When a pipette hangs on its stand, two sprung pins charge it through the back of the handle. You're designing the contact they touch. Each pipette has two, so we need 40,000 a year.

Each contact sits in its own pocket in the outside of the plastic wall, 3.7 wide and 5.8 high; the centres are 5.6 apart. At the top of the pocket a slot 2.7 wide and 1.5 high goes through the wall, which is 2.6 thick there. The thick part ends 1.3 above the slot; from there up the wall's inner face lies about 3 further out. Inside the handle, a 0.6 mm insulated lead is soldered on, and there is at least 5 mm of free height above the slot.

It carries 5 V and up to 0.5 A. The pins press it inward and rub it at every docking. It gets ethanol wipes and must not tarnish or work loose.

One bent strip can be pad, feed-through and solder tag, so nothing has to be joined inside the wall. It is C260 brass, 0.5 thick, which bends well and solders easily. A progressive die suits 40,000 a year. Gold over nickel keeps the rubbed face from tarnishing.

The pad is 5 high and lies flat on the pocket's floor, so the pins push against plastic and not against a bend. It is 3.4 wide over its lower 3 mm and narrows to 2.4 above, the width of the leg that turns in through the slot.

Behind the wall the leg is folded up into a tag 4.5 high, which clamps the 2.6 wall between tag and pad without a fastener. The leg doesn't fill the slot, so a drop of sealant then shuts it against the ethanol. Inside bend radii are 0.5, equal to the thickness.

A Ø1 hole near the tag's end takes the lead. The brass left beside it is 0.7 mm², ample for 0.5 A.

CAD program (build123d, mm):

```python
"""Stand contact. The pad hangs down with its back on y = 0; the leg goes through the wall, and its tag is folded up behind it."""

import math
from build123d import *

SIDES = (-1, 1)
UP = (Align.CENTER, Align.CENTER, Align.MIN)
CONTACT_T, CONTACT_W, CONTACT_H, CONTACT_WALL = 0.5, 3.4, 5, 2.6
LEG_W, TAG_H, WIRE_HOLE_D, WIRE_HOLE_END = 2.4, 4.5, 1, 1.3
LEG_L = CONTACT_WALL + TAG_H + (0.75 * math.pi - 2) * CONTACT_T  # before its tag is folded
folded = True  # as fitted; False gives the part as it leaves the die, its leg still straight to go through the slot

t, wall = CONTACT_T, -CONTACT_WALL
leg = [(wall, 0), (wall, TAG_H), (wall - t, TAG_H), (wall - t, -t)] if folded else [(-LEG_L, 0), (-LEG_L, -t)]
bends = [((t, 0), 2 * t), ((0, -t), t)] + ([((wall - t, -t), 2 * t), ((wall, 0), t)] if folded else [])
with BuildPart() as contact:
    with BuildSketch(Plane.YZ) as side:
        Polygon(*leg, (0, -t), (0, -CONTACT_H), (t, -CONTACT_H), (t, 0), align=None)
        for corner, radius in bends:
            fillet(side.vertices().sort_by_distance(corner)[0], radius)
    extrude(amount=CONTACT_W / 2, both=True)
    with Locations(*[(s * (LEG_W / 2 + 1), 0, -2) for s in SIDES]):  # the leg is narrower than the pad
        Box(2, 3 * LEG_L, 2 * TAG_H, align=UP, mode=Mode.SUBTRACT)
    with Locations(Pos(0, wall, TAG_H - WIRE_HOLE_END) * Rot(90, 0, 0) if folded else Pos(0, WIRE_HOLE_END - LEG_L)):
        Cylinder(WIRE_HOLE_D / 2, 4 * t, mode=Mode.SUBTRACT)

result = contact.part
```
